The rope drum of a hand winch turns on this fixed axle. From the middle of the frame, the outer faces of its two 5 mm sides are at ±50 mm, with 20.1 mm holes. The drum runs on two lined bushes of 20 mm bore, each from 24.5 to 44.5 mm either side of the middle. The rope pulls 8.9 kN up to 18 mm from the middle, and the gear adds 4.2 kN at 31 mm on the same side; proof load is a quarter more. On that side a sheet cover must be held with its inner face 21.8 mm outside the frame, by an M10 screw on the axle's centreline. The axle has to come out for service. It is an outdoor winch, built 2,000 times a year.

If rope and gear pulled the same way, the bush on the gear side would press with 11 kN, 13 mm from the frame's side. That bends the axle with about 125 N·m. At 20 mm diameter this is 159 MPa, or 199 MPa at proof load, which plain C45 carries. The axle is turned from bar and zinc-plated.

The head does two jobs. It is 25 mm across, so it stops against the frame, and 21.8 mm long, so the cover rests on its end. An M10 thread 18 mm deep in it takes the cover's screw, and no separate post is needed there.

The 20 mm part is 100.5 mm long, half a millimetre more than the frame, so the sides are not squeezed onto the drum. A 12 mm groove beyond the far side takes an E-clip, and the axle pulls out once that, the crank and the cover are off.

The model, in CadQuery:

```python
"""Drum axle."""

import cadquery as cq

AXLE_D = 20
POINT = 0.3  # a drill's point, in diameters
SIDE_Z = 50
COVER_H = 23
COVER_T = 1.2
POST_H = COVER_H - COVER_T
E_CLIP = {6: (12, 0.7), 9: (18.5, 1.1), 12: (23, 1.3)}  # DIN 6799: outside and thickness, by the groove


grip, width, top = 2 * SIDE_Z + 0.5, E_CLIP[12][1] + 0.05, SIDE_Z + POST_H

axle = (
    cq.Workplane("XY", origin=(0, 0, SIDE_Z - grip - width - 3))
    .circle(16 / 2).extrude(3)
    .faces(">Z").workplane().circle(12 / 2).extrude(width)
    .faces(">Z").workplane().circle(AXLE_D / 2).extrude(grip)
    .faces(">Z").workplane().circle((AXLE_D + 5) / 2).extrude(POST_H)
)

hole = (
    cq.Workplane("XZ", origin=(0, 0, top))
    .polyline([
        (0, 0),
        (10 / 2, 0),
        (10 / 2, -18),
        (8.5 / 2, -18),
        (8.5 / 2, -22),
        (0, -22 - POINT * 8.5),
    ])
    .close()
    .revolve(360, (0, 0, 0), (0, 1, 0))
)

result = axle.cut(hole)
```
